- Carries a laser scanner at a fixed height above the chassis of an indoor robot.
- Datum: top of the steel chassis plate, under the scanner's axis.
- The scanner's base sits at 67 mm. It is 76 mm across, weighs 190 g and has four M3 threads, 8 mm deep, on a 40 mm square.
- The plate has four M4 threads, 116 mm apart across the robot and 32 mm along it.
- The plate is 160 mm wide here, and flat for 36 mm ahead of the axis.
- A fixed shaft, 12.7 mm thick, crosses the robot behind the stand. Its middle is 34 mm behind the scanner's axis and 21 mm above the plate.
- The scanner is screwed on at the bench, from below, before the stand goes on the plate.
- Dry, inside the body; small shocks from door sills.
- 300 a year.

The scanner weighs under 2 N, so the stand needs height and a level top more than strength. I fold one strip of 1.52 mm galvanised sheet into a top hat, 52 mm long and 67 mm high. Its rear edge, 26 mm behind the axis, clears the shaft by 1.65 mm, so the strip should not grow longer that way. Two walls 90 mm apart hold up the top, and the 40 mm screw square sits well between them. The underside stays open, so a key reaches the M3 screws from below.

The feet reach 68 mm to each side. That leaves nearly 8 mm of sheet outside the M4 holes and 12 mm to the plate's edge, and the screw heads stay clear of the bends. The scanner overhangs the top by 12 mm in front and behind, which does no harm since its screws lie inside. The holes are 3.4 and 4.5 mm. The zinc coating is finish enough inside the body.

The model, in OpenSCAD:

```openscad
// Scanner stand.

$fn = 96;
eps = 0.01;

BOTTOM_Z = 82;
SCANNER_Z = 149;
SCANNER_PITCH = 40;
STAND_T = 1.52;
STAND_W = 90;
STAND_FOOT = 68;
STAND_L = 52;
STAND_H = SCANNER_Z - BOTTOM_Z;
STAND_SCREWS = [116, 32];
CLEAR_3 = 3.4;
CLEAR_4 = 4.5;

// Four places, a by b apart.
function square(a, b) = [for (i = [-1, 1], j = [-1, 1]) [i * a / 2, j * b / 2]];

function reversed(points) = [for (i = [len(points) - 1 : -1 : 0]) points[i]];

function symmetric(half) = concat(half, [for (p = reversed(half)) [-p.x, p.y]]);

function arc(centre, r, from, to) =
    let (n = $fn / 4)
    [for (i = [0 : n]) let (a = from + (to - from) * i / n) centre + r * [cos(a), sin(a)]];

module drill(places, z, d, depth) {
    for (p = places)
        translate([p.x, p.y, z - depth - eps])
            cylinder(d = d, h = depth + 2 * eps);
}

// A top-hat section, width and height inside.
module hat(width, foot, height, t, length, radius = 1.5) {
    x = (width + t) / 2;
    r = radius + t / 2;

    // One skin of the bent sheet, d outward from its middle.
    function skin(d) = symmetric(concat(
        [[foot, t / 2 + d]],
        arc([x + r, t / 2 + r], r - d, 270, 180),
        arc([x - r, height + t / 2 - r], r + d, 0, 90)
    ));

    rotate([90, 0, 0])
        linear_extrude(height = length, center = true)
            polygon(concat(skin(t / 2), reversed(skin(-t / 2))));
}

difference() {
    hat(STAND_W, STAND_FOOT, STAND_H - STAND_T, STAND_T, STAND_L);
    drill(square(STAND_SCREWS.x, STAND_SCREWS.y), STAND_T, CLEAR_4, STAND_T);
    drill(square(SCANNER_PITCH, SCANNER_PITCH), STAND_H, CLEAR_3, STAND_T);
}
```
